This bracket ties a piston pump to its crank and takes 3.7 kN to and fro along the pump's axis, five times a second. Take the crank's axis as datum: a gear motor sits against the bracket's outer face and a bearing housing, 64 mm along the pump and 70 high, against the inside, with a 52 mm register and four M6 screws at ±22 along and ±28 up; the pump's axis crosses at right angles, 33.5 mm inwards from the outer face, and a welded plate that carries the pump starts 53.6 mm from the datum. A yoke 76 mm high and 15 thick slides ±14 mm on the pump's axis, and a 10 mm bush on its top edge, reaching from 38 to 45 mm up, needs guiding to keep the yoke upright.

The force enters at the bearing and leaves at the plate, off to one side of the web. A flat web would bend, so I fold a U from 4 mm S355, which welds well: laser-cut, bent on a brake, welded to the plate, then machined.

The U is 88 mm high outside and 80 inside, which clears the yoke by 2 mm above and below. Its flanges reach 60 mm from the outer face, past the pump's axis. The weakest section, level with the crank's axis, is about 480 mm² and sees 3,700 / 480 = 7.7 MPa, plus roughly 12 from the offset load. The 4 mm is there for stiffness.

The web's 52 mm bore locates the housing, and four 6.6 mm holes pass the screws. The upper flange has a slot 42 x 10.6 mm for the bush: 28 of stroke, 10 of bush and 2 spare at each end. The far lower corner carries little load and is cut off at 45 mm.

The model, in CadQuery:

```python
"""Crank bracket. The motor's shaft is at the origin; the web's outside lies on x = 0."""

import cadquery as cq

M6_CLEAR = 6.6
GAUGE_Y = -82.5
PUMP_X = -48
STROKE = 28
THROW = STROKE / 2
LP_GAP = 0.4
FRONT_GAP = 0.6
REAR_T = 16
REAR_SPIGOT = 5
FRONT_SPIGOT = 3
DELIVERY_Z = 15.5
PISTON_T = 13
ROD_L = 63.5
BARREL_L = REAR_SPIGOT + LP_GAP + STROKE + PISTON_T + FRONT_GAP + FRONT_SPIGOT
FRONT_Z = REAR_T + BARREL_L
PISTON_Z = REAR_T + REAR_SPIGOT + LP_GAP + THROW
PUMP_Y = GAUGE_Y + FRONT_Z + DELIVERY_Z
YOKE_REACH = 33
ROLLER_W = 15
GUIDE_D = 10
CRANK_T = 19.5
SHOULDER_H = 3
END_GAP = 0.5
BRACKET_T, BRACKET_H, BRACKET_W, BRACKET_TAIL, PLATE_T = 4, 88, 60, 32, 7.5
MOTOR_PILOT_L = 3
GEAR_BOLTS = (44, 56)
GEAR_SCREWS = [(y * GEAR_BOLTS[0] / 2, z * GEAR_BOLTS[1] / 2) for y in (-1, 1) for z in (-1, 1)]
GUIDE_SLOT, BRACKET_CORNER = (GUIDE_D + STROKE + 4, GUIDE_D + 0.6), 45
CRANK_Y = PUMP_Y - PISTON_Z + ROD_L + YOKE_REACH
CRANK_X = PUMP_X + ROLLER_W / 2 + SHOULDER_H + CRANK_T
GEAR_X = CRANK_X + END_GAP + MOTOR_PILOT_L
BRACKET_REACH = CRANK_Y - PUMP_Y - PLATE_T
REGISTER_D = 52

t = BRACKET_T
length = BRACKET_TAIL + BRACKET_REACH
corner = cq.Workplane("XY", origin=(-BRACKET_W, -BRACKET_REACH, 0))

inside = (
    corner.box(BRACKET_W - t, length, BRACKET_H - 2 * t, centered=(False, False, True))
    .edges("|Y and >X")
    .fillet(t)
)
bracket = (
    corner.box(BRACKET_W, length, BRACKET_H, centered=(False, False, True))
    .edges("|Y and >X")
    .fillet(2 * t)
    .cut(inside)
)
bracket = bracket.edges("|Z and <X and >Y").edges("<Z").chamfer(BRACKET_CORNER)  # carries no load

gear_holes = (
    cq.Workplane("YZ")
    .circle(REGISTER_D / 2)
    .pushPoints(GEAR_SCREWS)
    .circle(M6_CLEAR / 2)
    .extrude(-t)
)
guide_slot = (
    cq.Workplane("XY", origin=(PUMP_X - GEAR_X, 0, BRACKET_H / 2))
    .slot2D(*GUIDE_SLOT, angle=90)
    .extrude(-t)
)

result = bracket.cut(gear_holes).cut(guide_slot)
```
